- Main plate of a small stage robot; all else hangs on it. Dry rooms, 5 a year.
- Datum: centre, underside; x along the first axle. Millimetres.
- Below, at 0, 120 and 240°: wheel brackets, M3 screws 85 out, 11 either side.
- Side covers meet its edge at radius 98.5; M3 screws at radius 93.5, 19° either side of each axle.
- Above: column, 81 across, foot bored 60 and 2 deep, four 2.9 screws from below on a 70 circle at 45°. Cables pass the bore.
- Above, M3: power tray at −60°, 49 and 76 out, 29.5 either side; board stack at (−79, −49.5), (−35, −49.5), (−79, 9.5), (−48, 9.5).
- Below: converters at −60°, 52 and 75 out, screws at (+7.5, −18) and (−7.5, +18) from each centre, outward first; fuse board, screws at x −73 and −47, y −42 and 4.
- Cable ways: 8 × 18 at (49, 2), 26 × 10 at (−60, 23).
- Load: 14 N; 6 N m from the column for an instant.

So many holes, posts and seats in five plates a year point to printing, and sintered PA12 needs no support under the posts. The plate is 4 mm thick and 197 mm across. Three ribs, 2 wide and 6 high, run out midway between the wheels from a ring rib of 84 mm, and keep the flat plate from curling as it cools.

The converters and the fuse board cross those ribs, so their posts are 8 mm high and the boards clear the ribs by 2 mm. The posts are bored for tapping screws. The eight M3 points on top get holes for melted-in inserts, since those boards come off more often.

A collar of 59.6 mm stands 2 mm up into the column's foot and centres it; its bore stays open for the cables. When it tips towards one foot screw, the column's 6 N m puts about 6 / 0.07 = 86 N on the screw opposite. The rim is bevelled, with flat pads left under the cover screws and at the board stack's point at (−79, −49.5). That point lies 93.2 mm out, so its 4 mm hole runs past the bevel's start at 94, and without a pad the insert would stand bare by 0.8 mm on the outer side. Its pad is 6.8 mm across and level with the top, like the others.

The part in FreeCAD (millimetres):

```python
"""Deck. z = 0 is the underside, where the converters and the fuse board hang on posts."""

import math
import FreeCAD as App
import Part
from FreeCAD import Vector

FOOT_R = 30
FOOT_SCREW_R = 35
M3_CLEAR = 3.4
TAP22_PILOT = 1.9
TAP29_PILOT = 2.5
M3_INSERT = 4
SEAT_PLAY = 0.2
DECK_T = 4
DECK_R = 98.5
DECK_FLAT_R = 94
DECK_EDGE = 1
WHEEL_ANGLES = (0, 120, 240)
RIB_W, RIB_H, RIB_RING_R, RIB_END_R = 2, 6, 42, 88  # under the deck
RIM_SCREW_R, RIM_SCREW_ANGLE = 93.5, 19
BRACKET_SCREW_R = 85
BRACKET_SCREW_Y = 11
CONVERTER_RS = (52, 75)
POST_H = 8
CONVERTER_HOLES = [(-7.5, -18), (7.5, 18)]
BUNDLE_HOLE, HARNESS_SLOT = (49, 2), (-60, 23)
POWER_R = 62.5
POWER_ANGLE = -60
POWER_HOLES = [(x, y) for x in (-29.5, 29.5) for y in (-13.5, 13.5)]
STACK_AT = (-57, -20)
STACK_HOLES = [(-22, -29.5), (22, -29.5), (-22, 29.5), (9, 29.5)]
FUSE_AT = (-60, -19)
FUSE_HOLES = [(x, y) for x in (-23, 23) for y in (-13, 13)]
X, Y, Z = Vector(1, 0, 0), Vector(0, 1, 0), Vector(0, 0, 1)


def polar(r, angle, z=0):
    return Vector(r * math.cos(math.radians(angle)), r * math.sin(math.radians(angle)), z)


def half_section(*corners):
    """A closed outline of (r, z) corners, to revolve about z."""
    points = [Vector(r, 0, z) for r, z in corners]
    return Part.Face(Part.makePolygon(points + points[:1]))


def slot(at, length, width, angle=0):
    """A round-ended slot through the deck, length measured over the ends."""
    r = width / 2
    d = length / 2 - r
    outline = Part.Wire([
        Part.LineSegment(Vector(-d, -r, 0), Vector(d, -r, 0)).toShape(),
        Part.Arc(Vector(d, -r, 0), Vector(d + r, 0, 0), Vector(d, r, 0)).toShape(),
        Part.LineSegment(Vector(d, r, 0), Vector(-d, r, 0)).toShape(),
        Part.Arc(Vector(-d, r, 0), Vector(-d - r, 0, 0), Vector(-d, -r, 0)).toShape(),
    ])
    body = Part.Face(outline).extrude(Vector(0, 0, DECK_T))
    body.rotate(Vector(0, 0, 0), Z, angle)
    body.translate(Vector(*at, 0))
    return body


FOOT_SCREWS = [polar(FOOT_SCREW_R, 45 + 90 * k) for k in range(4)]
WHEEL_SIDES = [App.Rotation(Z, angle) for angle in WHEEL_ANGLES]
POWER_SIDE = App.Placement(polar(POWER_R, POWER_ANGLE), App.Rotation(Z, POWER_ANGLE + 90))
CONVERTER_SIDES = [App.Placement(polar(r, POWER_ANGLE), App.Rotation(Z, POWER_ANGLE) * App.Rotation(Y, 180))
                   for r in CONVERTER_RS]  # z points down from the deck
FUSE_SIDE = App.Placement(Vector(*FUSE_AT, 0), App.Rotation(Z, 90) * App.Rotation(X, 180))
STACK_INSERTS = [Vector(*STACK_AT, 0) + Vector(*hole, 0) for hole in STACK_HOLES]
DECK_INSERTS = [POWER_SIDE.multVec(Vector(*hole, 0)) for hole in POWER_HOLES] + STACK_INSERTS

rim_screws = [polar(RIM_SCREW_R, angle + side * RIM_SCREW_ANGLE) for angle in WHEEL_ANGLES for side in (-1, 1)]
pilot = FOOT_R - SEAT_PLAY
deck = half_section((pilot - 2, 0), (DECK_R, 0), (DECK_R, DECK_EDGE), (DECK_FLAT_R, DECK_T), (pilot, DECK_T),
                    (pilot, DECK_T + 1.4), (pilot - 0.6, DECK_T + 2), (pilot - 2, DECK_T + 2)).revolve(Vector(0, 0, 0), Z, 360)

# flat pads; this insert of the stack reaches the bevel too
pads = [Part.makeCylinder(3.4, DECK_T, p) for p in rim_screws + STACK_INSERTS[:1]]
deck = deck.fuse(pads).removeSplitter()

base = Vector(0, 0, -RIB_H)
ring = Part.makeCylinder(RIB_RING_R, RIB_H, base).cut(Part.makeCylinder(RIB_RING_R - RIB_W, RIB_H, base))
rib_start = RIB_RING_R - RIB_W / 2  # inside the ring's wall
ribs = []
for angle in WHEEL_ANGLES:
    rib = Part.makeBox(RIB_END_R - rib_start, RIB_W, RIB_H, Vector(rib_start, -RIB_W / 2, -RIB_H))
    rib.rotate(Vector(0, 0, 0), Z, angle + 60)
    ribs.append(rib)
deck = deck.fuse(ring.fuse(ribs).removeSplitter()).removeSplitter()

bracket_screws = [side.multVec(Vector(BRACKET_SCREW_R, y, 0)) for side in WHEEL_SIDES for y in (-BRACKET_SCREW_Y, BRACKET_SCREW_Y)]
holes = [Part.makeCylinder(M3_CLEAR / 2, DECK_T, p) for p in rim_screws + FOOT_SCREWS + bracket_screws]
holes += [Part.makeCylinder(M3_INSERT / 2, DECK_T, p) for p in DECK_INSERTS]
holes += [slot(BUNDLE_HOLE, 18, 8, 90), slot(HARNESS_SLOT, 26, 10)]
deck = deck.cut(holes)

for sides, post_holes, boss, bore in ((CONVERTER_SIDES, CONVERTER_HOLES, 5.6, TAP22_PILOT), ([FUSE_SIDE], FUSE_HOLES, 6.4, TAP29_PILOT)):
    ends = [side.multVec(Vector(*hole, POST_H)) for side in sides for hole in post_holes]
    deck = deck.fuse([Part.makeCylinder(boss / 2, POST_H, p) for p in ends]).removeSplitter()
    deck = deck.cut([Part.makeCylinder(bore / 2, POST_H + 1, p) for p in ends])

result = deck.removeSplitter()
Part.show(result)
```
